Each of these 24 holders stores a BT40 tool of up to 7 kg, its centre of mass 150 mm outside the mouth, and tilts it by 90° for the change. With z inward from the mouth and x away from the magazine's disc, it takes the 7:24 taper (Ø44.45, 65.4 mm long), the 16.1 mm drive slot on the −y side, a steel detent ring Ø54 × 18 at z 90 with four radial plugs of 12 mm, a hinge eye 24.6 mm wide at x −23, z 119, and a roller Ø18 × 25 at x 2, z 143, both on 8 mm shafts. The tool's 18.5 N m about the hinge rests on the disc's rim at x −37, z 31 to 49, or, after sinking 0.6°, on a track at z 134, x 14 to 32, or, at the track's gap where the pot tilts, on the roller, which a groove holds and moves; tilted, it meets a 48 mm pad at x 33, z 48. Neighbours stand 80.9 mm apart, mist is present, and 14,400 are made yearly.

At 14,400 a year a mould pays, and it can form taper, ears, heels and drive key in one shot. PA6 with 30% glass is light and stiff. It is moulded round the steel ring, which then needs no fastening.

The barrel follows the taper with walls of about 3.6 mm. Filled out to the full 66 mm it would be 20 mm thick at the small end, and would sink and warp. Ring ribs restore the diameter instead, and three of them meet the stop pad. Two crossed long ribs stiffen the barrel.

Two ears, about 8 mm thick and hollowed to about 3.5 mm, hold both shafts. Each has a heel for the track, and the heels' soles slope by 0.6°, so they lie flat once the pot has sunk. With 46 mm from hinge to track they carry 18.5 / 0.046 = 400 N, or 1.2 MPa. A separate rib rests on the disc's rim.

The drive key is 15.9 mm wide and stands 8 mm proud of the mouth.

The part in build123d (millimetres):

```python
"""Pot. Ribbed BT40 pot: z runs in from the gauge line, x away from the disc's axis. Its mould parts at y = 0."""

import math
from build123d import *

DRAFT = 1.5
ROOT_R = 3
TRACK_Y = 150
POT_R = 310
POT_D = 66
POT_L = 103
GAUGE_D, TAPER, TAPER_L = 44.45, 7 / 24, 65.4  # BT40 socket
HINGE_R = 287
HINGE_Y = 119
TAIL_OUT = 25
TAIL_BACK = 24
HEEL_OUT, HEEL_PROUD, HEEL_LEAD = 23.5, 0.8, (1, 0.3)  # a heel on each ear slides on the track; its edges fall away
EAR_IN = 12.5
EAR_OUT = 20.5
PIN_D = 8
UNDER_HEAD = 0.6
POT_WALL = 3.6
DETENT_Z = 90
DETENT_R = 9.5
RING_D = 54
RING_L = 18
PLUG_HOLE = 12.5
POT_REST = (31, 49)  # by this rib the upper pots lie on the disc's rim
POT_RIBS, POT_RIB = (10, 19, 33, 47, 61), (2.4, 4.2)  # from the mouth; thick at the tip and at the root
EAR_ROOT_HALF = 18  # each ear's root is blended so far to both sides
POT_FILLET, RING_FILLET, RECESS_FILLET = POT_WALL / 2, 1.2, 1  # between walls, at the roots of the ring ribs, and in the ears' recesses
RIB_FOOT, RIB_EDGE = 0.8, 0.4  # the long ribs flare into barrel and rings; the rings' edges are broken
DISC_D = 546
TRACK_R = 333
TRACK_W = 18
TRACK_H = 16
TRACK_R0, TRACK_R1 = TRACK_R - TRACK_W / 2, TRACK_R + TRACK_W / 2
DROOP = 0.6  # degrees by which a lower pot sinks onto the track, and by which it hangs in the groove that holds its roller
TAIL_R, TAIL_Y = HINGE_R + TAIL_OUT, HINGE_Y + TAIL_BACK
DRIVE_KEY = 15.9
RIGHT = (1, 0, 0)
BACK = (0, 1, 0)


def place(x, y, z, way):
    """A place whose own z axis points the given way."""
    return Location(Plane((x, y, z), BACK if way[0] else RIGHT, way))


def radial(r, angle, z=0):
    """A place on a cylinder about z, its own z axis pointing outward."""
    return Rot(0, 0, angle) * place(r, 0, z, RIGHT)


POT_PINS = [place(HINGE_R - POT_R, EAR_OUT, HINGE_Y, BACK), place(TAIL_R - POT_R, EAR_OUT, TAIL_Y, BACK)]  # hinge, tail roller
DETENTS = [radial(DETENT_R, 90 * k, DETENT_Z) for k in range(4)]
CUT = Mode.SUBTRACT
ON_BASE = (Align.CENTER, Align.CENTER, Align.MIN)
FACING = Plane.XZ  # sketches in x and z, as seen from -y
SIDE = Plane.YZ  # sketches in y and z, as seen from +x


def boss(d, z0, z1, places=(Pos(),), mode=Mode.ADD):
    """A round boss from z0 to z1 along the axis of each place."""
    with Locations(*[p * Pos(0, 0, z0) for p in places]):
        Cylinder(d / 2, z1 - z0, align=ON_BASE, mode=mode)


def bore(d, z0, z1, places=(Pos(),)):
    boss(d, z0, z1, places, CUT)


def outline(points, radius=0):
    """A sketch through corners (u, v) or (u, v, radius)."""
    with BuildSketch(mode=Mode.PRIVATE) as sketch:
        with BuildLine():
            Polyline(*[p[:2] for p in points], close=True)
        make_face()
        for p in points:
            if r := p[2] if len(p) > 2 else radius:
                fillet(sketch.vertices().sort_by_distance((*p[:2], 0))[0], r)
    return sketch.sketch


def both_sides(points):
    """Half an outline with its mirror image about u = 0."""
    return points + [(-p[0], *p[1:]) for p in points[::-1]]


def oblong(u0, u1, v0, v1, radius=0):
    return outline([(u0, v0), (u1, v0), (u1, v1), (u0, v1)], radius)


def slab(sketch, start, end, plane=Plane.XY, mode=Mode.ADD):
    """Extrudes a sketch between two values of z, or of y on FACING, or of x on SIDE."""
    way = Vector(*[abs(v) for v in plane.z_dir])
    extrude(Pos(way * start) * (plane * sketch), end - start, dir=way, mode=mode)


def turned(points, mode=Mode.ADD, at=Pos()):
    """Revolves an outline of (diameter, z) about z."""
    revolve(at * (FACING * outline([(p[0] / 2, *p[1:]) for p in points])), Axis.Z.located(at), mode=mode)


def turned_at(points, places, mode=Mode.ADD):
    with BuildPart(mode=Mode.PRIVATE) as feature:
        turned(points)
    with Locations(*places):
        add(feature.part, mode=mode)


def lean(height, draft=DRAFT):
    """How far a drafted wall draws in over its height."""
    return abs(height) * math.tan(math.radians(draft))


def drafted(sketch, start, end, plane=Plane.XY, mode=Mode.ADD, draft=DRAFT, edge=0):
    """Like slab, but it narrows from start to end, where its edge may be rounded."""
    way = Vector(*[abs(v) for v in plane.z_dir])
    for face in (Pos(way * start) * (plane * sketch)).faces():
        prism = Solid.extrude(face, way * (end - start))
        walls = [wall for wall in prism.faces() if abs(wall.normal_at().dot(way)) < 0.5]
        prism = prism.draft(walls, Plane(way * start, z_dir=way * (end - start)), draft)
        tip = prism.faces().sort_by(Axis((0, 0, 0), way * (end - start)))[-1]
        add(prism.fillet(edge, tip.edges()) if edge else prism, mode=mode)


def blended(plan, *lugs, radius=ROOT_R):
    """A sketch with others joined to it, and a fillet wherever two outlines cross."""
    with BuildSketch(mode=Mode.PRIVATE) as sketch:
        add([plan, *lugs])
        own = [Vector(v) for shape in (plan, *lugs) for v in shape.vertices()]
        fillet([v for v in sketch.vertices() if Vector(v) not in own], radius)
    return sketch.sketch


def ear_gap():
    wide = EAR_IN + lean(80, 0.6)
    with BuildPart() as gap:
        slab(outline([(-EAR_IN, POT_L), (EAR_IN, POT_L), (wide, POT_L + 80), (-wide, POT_L + 80)]), -40, 40, SIDE)
    return gap.part


HEEL_SOLE = Pos(HINGE_R - POT_R, 0, HINGE_Y) * Rot(0, DROOP, 0) * Pos(0, 0, TRACK_Y - TRACK_H - HINGE_Y)
HEEL_X0, HEEL_X1, HEEL_Z = TRACK_R0 - POT_R, TRACK_R1 - POT_R, TRACK_Y - TRACK_H - lean(TRACK_R - HINGE_R, DROOP)
pin_holes = PIN_D

small, outside = GAUGE_D - TAPER * TAPER_L, RING_D + 2 * POT_WALL
ring0, ring1 = DETENT_Z - RING_L / 2, DETENT_Z + RING_L / 2
hinge, tail = (HINGE_R - POT_R, HINGE_Y), (TAIL_R - POT_R, TAIL_Y)
(tip, root), (run, drop) = (thick / 2 for thick in POT_RIB), HEEL_LEAD
with BuildSketch() as ear:  # for hinge, heel and tail roller
    add(outline([(-20, POT_L - 2), (20, POT_L - 2), (HEEL_X1, HINGE_Y, 10), (HEEL_X1, HEEL_Z + 0.5), (HEEL_X0, HEEL_Z + 0.5),
                 (HEEL_X0, HEEL_Z - HEEL_PROUD), (tail[0] + 8, HEEL_Z - HEEL_PROUD, 2),
                 (tail[0] + 8, TAIL_Y + 8, 7.9), (tail[0] - 8, TAIL_Y + 8, 7.9),
                 (tail[0] - 8, TAIL_Y - 11, 4), (hinge[0] - 13, HINGE_Y + 5, 8)]))
with BuildSketch() as recess:
    offset(ear.sketch, -2.6)
    add(oblong(HEEL_X0 - POT_WALL, 40, HEEL_Z - POT_WALL - 1, TAIL_Y), mode=CUT)
    with Locations(hinge, tail):
        Circle(PIN_D / 2 + 2.6, mode=CUT)
    make_face(recess.faces().sort_by(SortBy.AREA)[-1].edges(), mode=Mode.REPLACE)
    offset(amount=-POT_FILLET)
    offset(amount=POT_FILLET)
barrel = [(0, 0), (POT_D, 0, 1), (POT_D, POT_WALL, 1), (GAUGE_D + (2 - TAPER) * POT_WALL, POT_WALL + 0.4, POT_FILLET),
          (small + 2 * POT_WALL, TAPER_L, 5), (24.5 + 2 * POT_WALL, ring0 - POT_WALL - 0.4, POT_FILLET), (outside, ring0 - POT_WALL + 0.4, 2),
          (outside, POT_L - 0.8, 1), (20, POT_L), (0, POT_L)]
ring = outline(both_sides([(root, 13), (tip, POT_D / 2 - RIB_EDGE), (tip - RIB_EDGE, POT_D / 2)]))
rings = [Pos(0, z) * Rot(0, 0, -90) * ring for z in POT_RIBS]
ear_root = [(EAR_IN, POT_L, POT_FILLET), (EAR_IN + 0.1, POT_L + 2), (EAR_IN + 1, POT_L + 0.5), (EAR_OUT - 0.1, POT_L + 0.5),
            (EAR_OUT, POT_L - 0.3, 0.8), (EAR_OUT + 2, POT_L - 0.8), (EAR_OUT + 2, POT_L - 2)]
with BuildPart() as pot:
    revolve(FACING * blended(outline([(d / 2, *rest) for d, *rest in barrel]), *rings, radius=RING_FILLET), Axis.Z)
    for angle in (0, 90):
        slab(Rot(0, 0, angle) * outline(both_sides([(1.2, -28.5, 0.8), (1.7, 0), (1.2, 28.5, 0.8)])), 2, ring0 - 1)
        chamfer(pot.edges(Select.NEW), RIB_FOOT)
    for side in (-1, 1):
        drafted(oblong(DISC_D / 2 + 0.1 - POT_R, -26, *POT_REST, 1), 0, side * 1.8, FACING)
        drafted(ear.sketch, side * EAR_IN, side * EAR_OUT, FACING, draft=1)
        drafted(recess.sketch, side * EAR_OUT, side * (EAR_IN + POT_WALL), FACING, CUT, edge=RECESS_FILLET)
        drafted(oblong(HEEL_X0, HEEL_X1, HEEL_Z - POT_WALL - 0.5, HEEL_Z + 0.5), side * EAR_IN, side * HEEL_OUT, FACING, draft=1)
        sole = [(EAR_IN, -drop), (EAR_IN + run, 0), (HEEL_OUT - run, 0), (HEEL_OUT, -drop), (HEEL_OUT, 2), (EAR_IN, 2)]
        extrude(HEEL_SOLE * (SIDE.offset(TRACK_R - HINGE_R) * outline([(side * y, z) for y, z in sole])), TRACK_W / 2 + 1, both=True, mode=CUT)
    add(ear_gap(), mode=CUT)
    slab(outline(both_sides(ear_root)), -EAR_ROOT_HALF, EAR_ROOT_HALF, SIDE)
    drafted(oblong(-DRIVE_KEY / 2, DRIVE_KEY / 2, -30, -25.5, 1.5), 0, -8, draft=1)
    turned([(0, 0), (GAUGE_D + 3.5, 0), (GAUGE_D - TAPER * 1.5, 1.5), (small, TAPER_L), (24.5, ring0), (RING_D, ring0), (RING_D, ring1),
            (20, ring1), (20.5, POT_L), (0, POT_L)], CUT)
    bore(PLUG_HOLE, 10, 30, DETENTS)
    bore(pin_holes, -2 * EAR_OUT, 0, POT_PINS)
    turned_at([(0, 0), (PIN_D + 2 * UNDER_HEAD, 0), (0, -PIN_D / 2 - UNDER_HEAD)], POT_PINS, CUT)

result = pot.part
```
